The control display of a forklift sits in a folded box of 1.5 mm steel sheet, 86 mm deep outside, which hangs from its own 3 mm back plate. Four posts inside the box, 160 a year in all, join the two. Their centres lie 17 mm in from the outer faces of the nearest walls, and the back plate, held with M5 x 10 button screws, must rest on the box's rim and on the posts alike. Box and contents weigh about 4 kg, and somebody may hit the stop button on the front with 200 N.

Each post stands on the inside of the front sheet, so its length is 86 less 1.5, or 84.5 mm. Its end is then level with the rim, and the back plate neither bends nor gaps when the screws are tightened.

Loads are slight. Even if one post took the whole 200 N, its 10 mm section round the M5 hole would see under 4 MPa. The diameter follows from the thread: it leaves 2.5 mm of wall, and gives enough foot for a weld on thin sheet.

S235 round bar is sawn to length, drilled in a jig and welded in before the box is coated. The screw passes 3 mm of plate and reaches 7 mm into the post, so the thread is 10 mm deep.

The part in build123d (millimetres):

```python
"""Display post."""

from build123d import *

CUT = Mode.SUBTRACT
X, Y, Z = Vector(1, 0, 0), Vector(0, 1, 0), Vector(0, 0, 1)
PITCH = {3: 0.5, 4: 0.7, 5: 0.8, 6: 1, 8: 1.25, 10: 1.5, 12: 1.75, 16: 2, 20: 2.5}
DISPLAY_SIZE = (374, 302, 86)
DISPLAY_T = 1.5


def facing(origin, way, across=None):
    """A place whose z axis points along way."""
    return Location(Plane(origin=origin, z_dir=way, x_dir=across or (Y if abs(Vector(way).X) > 0.9 else X)))


def boss(diameter, start, way, length, mode=Mode.ADD):
    with Locations(facing(start, way)):
        Cylinder(diameter / 2, length, align=(Align.CENTER, Align.CENTER, Align.MIN), mode=mode)


def bore(diameter, start, way, length):
    boss(diameter, start, way, length, CUT)


def tapped(size, start, way, depth):
    """A blind thread, with its core hole three pitches deeper."""
    bore(size, start, way, depth)
    bore(size - PITCH[size], start, way, depth + 3 * PITCH[size])


height = DISPLAY_SIZE[2] - DISPLAY_T
with BuildPart() as part:
    boss(10, (0, 0, 0), Z, height)
    tapped(5, (0, 0, height), -Z, 10)

result = part.part
```
